Six of these contact fingers share one pole's 1600 A. They swing on a common 8 mm pin at a pitch of at least 6.3 mm. Measure from the pin's axis, upward, and rearward toward the fixed contact.

- Tip, 8 high, 5.6 wide, 3 thick: brazed to a seat 7 mm rearward, centred 26 up.
- Four copper braids, 20 mm² each: butt-welded 26 down.
- Spring, 5.5 mm across: presses rearward with 92 N, 17 up. With the pole open its seat is 2 mm ahead of the axis.
- Open, the finger leans 6 degrees rearward from square to the spring and rests on its carrier's rib, 11 down and 10 ahead, measured along and across the leaning finger.
- Closed, a shield 0.5 mm thick, 22 up, reaches in to 5.3 ahead.

A fault puts 24 kA through each finger. It blows the contact open with 175 N, but throws braids and lower end forward. 72,000 a year.

Pivoting the finger near its middle makes the fault help: current throws the lower end forward and so presses the tip onto its contact. The spring alone gives 92 x 17 / 26 = 60 N there, less than the 175 N of blow-off. The tail's share must be tested.

The finger is blanked from 6 mm copper strip, which leaves 0.3 mm to its neighbour; the pivot is drilled and the tip's seat milled. It is 14 mm wide, so six give 504 mm² and 3.2 A/mm².

A notch in the front edge takes spring and shield. It is cut 6 degrees aslant, so that its floor is square to the spring while the pole is open. Beside it 62 mm² remain, or 4.3 A/mm² over a short neck.

Round the pin the finger swells to 21 mm; otherwise the 8.1 mm bore would give 7.5 A/mm². A rounded heel below the pin meets the rib.

The part in build123d (millimetres):

```python
"""Main finger. The pin's axis is z; x runs rearward and y up."""

from math import acos, atan2, cos, degrees, radians, sin
from build123d import *

CUT, ADD = Mode.SUBTRACT, Mode.ADD
O = Vector(0, 0)
FINGER_PIN_D = 8
FINGER_PIN = Vector(10, 58)
CARRIER_ROOF = 80
FINGER_T = 6
FINGER_HALF = 7
FINGER_REST = -6
MAIN_AT = 26
SPRING_AT = 17
FINGER_TAIL = -26
HEEL, HEEL_R, SPRING_SEAT = Vector(-7, -11), 3, -2
FINGER_HUB = 10.5


def polar(r, angle):
    return Vector(r * cos(radians(angle)), r * sin(radians(angle)))


def heading(v):
    return degrees(atan2(v.Y, v.X))


def outline(*corners):
    """A face through corners (x, y); a corner (x, y, r) is rounded."""
    corners = [(c.X, c.Y) if isinstance(c, Vector) else c for c in corners]
    if sum(a[0] * b[1] - a[1] * b[0] for a, b in zip(corners, corners[1:] + corners[:1])) < 0:
        corners.reverse()
    with BuildSketch() as sketch:
        Polygon(*[c[:2] for c in corners], align=None)
        for x, y, r in (c for c in corners if len(c) == 3 and c[2]):
            fillet(sketch.vertices().sort_by_distance((x, y, 0))[0], r)
    return sketch.face()


def oblong(x0, x1, y0, y1, r=0):
    return outline((x0, y0, r), (x1, y0, r), (x1, y1, r), (x0, y1, r))


def arm(a, ra, b, rb, mode=ADD):
    """In a sketch: two circles and the straight flanks between them."""
    a, b = Vector(a), Vector(b)
    way, spread = heading(b - a), degrees(acos((ra - rb) / (b - a).length))
    p, q, r, s = a + polar(ra, way + spread), a + polar(ra, way - spread), b + polar(rb, way - spread), b + polar(rb, way + spread)
    rim = [Edge.make_three_point_arc(p, a - polar(ra, way), q), Edge.make_line(q, r), Edge.make_three_point_arc(r, b + polar(rb, way), s), Edge.make_line(s, p)]
    add(Face(Wire(rim)), mode=mode)


def holes(d, *places):
    """In a sketch: round holes."""
    with Locations(*places):
        Circle(d / 2, mode=CUT)


tip_at = MAIN_AT
horn = None

with BuildPart() as part:
    with BuildSketch():
        add(outline((-FINGER_HALF, FINGER_TAIL, 1), (FINGER_HALF, FINGER_TAIL, 1), (FINGER_HALF, tip_at + 6, 1.5), (-2, tip_at + 6, 3), (-FINGER_HALF, MAIN_AT, 3)))
        arm(HEEL, HEEL_R, HEEL + Vector(4, 0), HEEL_R + 1)  # rests on the carrier's rib while the pole is open
        add(Rot(Z=-FINGER_REST) * oblong(-12, SPRING_SEAT, SPRING_AT - 3.5, CARRIER_ROOF - FINGER_PIN.Y + 1.5, 0.6), mode=CUT)
        Circle(FINGER_HUB)  # keeps the copper's section beside the pin
        if horn:
            arm((2, tip_at + 3), 4.5, horn, 3)
        holes(FINGER_PIN_D + 0.1, O)
    extrude(amount=FINGER_T / 2, both=True)

result = part.part
```
